This part is the swinging half of a sanitary pipe clamp. It closes over two flanges and is pulled down by a bolt. Dimensions are (across, up) in mm from the pipe's axis.

The flanges are 50.5 mm in diameter with 2.85 mm rims and 20 degree backs, 1.7 mm apart when tight; a new gasket holds them at 2.1 mm. The hinge is a 5 mm pin at (32, 1) between two cheeks 8.5 mm apart and 16 mm over the outside. The cheeks are rounded 5.2 mm about the pin and fall away to (20.7, -7.5). The floor between them is 5.8 mm below the pin.

At the other side an M8 bolt, pivoted at (-36, -10.5), swings up from outside. Its nut, 12.4 mm across, seats at +14 and pulls down with 1.9 kN; the hinge reacts with 2.14 kN. The lower half's fork reaches up to about -6.

We make 20,000 a year, and they are washed in caustic and acid.

The bolt must enter from outside, so the jaw has an open slot, 8.5 mm wide. The jaw is 8 mm thick. At its weakest, 5 mm from the bolt, 9.5 mm of width is left beside the slot: 1,900 × 5 / (9.5 × 8²/6) = 94 MPa. Its underside, at +6, stays about 12 mm above the fork, so the halves never meet before the gasket is tight.

At the hinge, a rebate on each side leaves an 8 mm tongue with 0.25 mm of play per side. Its hole is 5.2 mm with 2.6 mm of metal round it: 2,140 / (2 × 2.6 × 8) = 51 MPa. The tongue's root is blended, because the section changes sharply there.

The ring is thin at the crown, 3.2 mm over the channel, and deepens toward both ends, where it bends most. The channel opens out from 30 degrees above the horizontal down to each end, so that a new gasket doesn't jam the flanges.

Investment casting in 304 gives all of this in one piece, with only the hinge hole to drill.

The model, in CadQuery:

```python
"""Upper half."""

from math import acos, atan2, cos, degrees, radians, sin, tan
import cadquery as cq

FLANGE_D, RIM, BEVEL = 50.5, 2.85, 20
PIPE_D = 26.67
FACE_GAP = 1.7  # between the flanges when tight
RING_R, LIP_R, EDGE_R = 30, 22, 0.8
WIDTH, SWELL, BIAS = 16, 3, 0.6
CHANNEL_D, CHANNEL_R = 53.6, 0.8
SEAT_ANGLE, WALL_RELIEF, FLOOR_RELIEF = 30, 1.3, 0.7  # the channel opens out from this angle to each end
HINGE = cq.Vector(32, 1)
BOSS_R = 5.2
HEEL_ANGLE = 12.5
SHOULDER = 5.2
NECK_AT, NECK_BLEND, TONGUE_R = 4.5, 2, 1.5  # the tongue's root is blended on three sides
JAW_TOP, JAW_T, JAW_TIP, JAW_ANGLE = 14, 8, -44, 26
JAW_BLEND, ROOT_R, CORNER_R = 2.5, 3, 1
SLOT = 8.5
SLOT_ROOT = -29.5
JAW_EDGE_R = 0.2
SIDE_PLAY = 0.5
RUNNING_HOLE = 5.2
HOLE_BREAK = 0.3
SLOPE = tan(radians(BEVEL))
TONGUE = SLOT - SIDE_PLAY  # the hinge's cheeks are as far apart as the slot is wide
HEEL = cq.Vector(LIP_R * cos(radians(HEEL_ANGLE)), LIP_R * sin(radians(HEEL_ANGLE)))


def polar(r, angle):
    return cq.Vector(r * cos(radians(angle)), r * sin(radians(angle)))


def corners(body, *points):
    """The edges across the width that lie nearest to points of the side view."""
    across = body.edges("|X")
    return body.newObject([across.edges(cq.selectors.NearestToPointSelector((0, y, z))).val() for y, z in points])


def flange_back(r):
    """The height of the flange's bevel over its face, at radius r."""
    return RIM + (FLANGE_D / 2 - r) * SLOPE


def back_of(side):
    """The centre of a half's outer arc, and the angle at which its straight back leaves for the hinge; side is 1 above, -1 below."""
    centre = cq.Vector(-BIAS, -side * SWELL)
    reach = HINGE - centre
    return centre, degrees(atan2(reach.y, reach.x) + side * acos((RING_R + SWELL - BOSS_R) / reach.Length))


def shoulder_corner():
    """Where the heel's face meets the upper half's straight back."""
    back = back_of(1)[1]
    return HINGE + polar(BOSS_R, back) + polar(SHOULDER, back + 90)


def channel(wall_out=0, floor_out=0):
    """The room for two tri-clamp 50.5 flanges: its walls lie on their bevels, its floor clears their rims."""
    wall = [(FACE_GAP / 2 + flange_back(r - wall_out), r) for r in (PIPE_D / 2, CHANNEL_D / 2 + floor_out)]
    section = (
        cq.Sketch()
        .polygon([*wall, *[(-x, r) for x, r in reversed(wall)], wall[0]])
        .vertices(">Y")
        .fillet(CHANNEL_R)
    )
    return cq.Workplane("XY").placeSketch(section).revolve(360, (0, 0, 0), (1, 0, 0))


def channelled(blank, side):
    """A half with its channel. A larger one, set off centre, relieves both ends, where a new gasket would wedge the flanges."""
    relief = channel(WALL_RELIEF, FLOOR_RELIEF).translate((0, 0, -side * WALL_RELIEF / sin(radians(SEAT_ANGLE))))
    return blank.cut(channel()).cut(relief)


def slotted_arc(blank, slot_edge_r):
    """A clamp half from its extruded side outline: rounded edges, and the open slot for the bolt."""
    slot = (
        cq.Workplane("XY", origin=(0, JAW_TIP, 0))
        .slot2D(2 * (SLOT_ROOT - JAW_TIP), SLOT, 90)
        .extrude(RING_R)
    )
    mouth = cq.selectors.BoxSelector(
        (-SLOT / 2 - 0.1, JAW_TIP - 0.1, -RING_R), (SLOT / 2 + 0.1, SLOT_ROOT + 0.1, RING_R), boundingbox=True
    )
    half = blank.faces("|X").edges().fillet(EDGE_R).cut(slot)
    return half.edges(mouth).edges("(not |Z) or <Y").fillet(slot_edge_r)


def upper_casting():
    centre, back = back_of(1)
    along = (shoulder_corner() - HEEL).normalized()  # the heel's face
    neck = HEEL + along * NECK_AT
    ring = [centre + polar(RING_R + SWELL, a) for a in (back, (back + 180 - JAW_ANGLE) / 2, 180 - JAW_ANGLE)]
    boss = [HINGE + polar(BOSS_R, a) for a in (180 + HEEL_ANGLE, (540 + HEEL_ANGLE + back) / 2, 360 + back)]
    side = cq.Workplane("YZ", origin=(-WIDTH / 2, 0, 0))
    jaw = (
        side.center(JAW_TIP + RING_R / 2, JAW_TOP - JAW_T / 2)
        .rect(RING_R, JAW_T)
        .extrude(WIDTH)
    )
    bore = cq.Workplane("YZ", origin=(-WIDTH / 2, 0, 0)).circle(LIP_R).extrude(WIDTH)
    half = (
        cq.Workplane("YZ", origin=(-WIDTH / 2, 0, 0))
        .moveTo(ring[0].x, ring[0].y)
        .threePointArc((ring[1].x, ring[1].y), (ring[2].x, ring[2].y))
        .lineTo(0, 0)
        .lineTo(HEEL.x, HEEL.y)
        .lineTo(neck.x, neck.y)
        .lineTo(boss[0].x, boss[0].y)
        .threePointArc((boss[1].x, boss[1].y), (boss[2].x, boss[2].y))
        .close()
        .extrude(WIDTH)
        .union(jaw)
        .cut(bore)
    )
    half = corners(half, (-LIP_R, 0)).fillet(JAW_BLEND)
    half = corners(half, (-RING_R, JAW_TOP)).fillet(ROOT_R)
    half = corners(half, (neck.x, neck.y)).fillet(NECK_BLEND)
    half = corners(half, (JAW_TIP, JAW_TOP), (JAW_TIP, 0), (HEEL.x, HEEL.y)).fillet(CORNER_R)
    half = slotted_arc(half, JAW_EDGE_R)

    # a rebate on each side leaves the tongue
    heel_plane = cq.Plane(
        origin=(0, HEEL.x, HEEL.y + JAW_EDGE_R), xDir=(1, 0, 0), normal=(0, along.x, along.y)
    )
    rebates = (
        cq.Workplane(heel_plane)
        .workplane(offset=-RING_R)
        .pushPoints([(s * (TONGUE + WIDTH) / 2, RING_R / 2) for s in (1, -1)])
        .rect(WIDTH - 2 * TONGUE_R, RING_R - 2 * TONGUE_R)
        .offset2D(TONGUE_R)
        .extrude(2 * RING_R)
    )
    return channelled(half.cut(rebates), 1)


blank = upper_casting()
place = HINGE

hole = cq.Workplane("YZ", origin=(-WIDTH / 2, place.x, place.y)).circle(RUNNING_HOLE / 2).extrude(WIDTH)
reach = RUNNING_HOLE / 2 + 0.1
hole_rims = cq.selectors.BoxSelector(
    (-TONGUE / 2 - 0.1, place.x - reach, place.y - reach),
    (TONGUE / 2 + 0.1, place.x + reach, place.y + reach),
    boundingbox=True,
)

result = blank.cut(hole).edges(hole_rims).edges("%CIRCLE").chamfer(HOLE_BREAK)
```
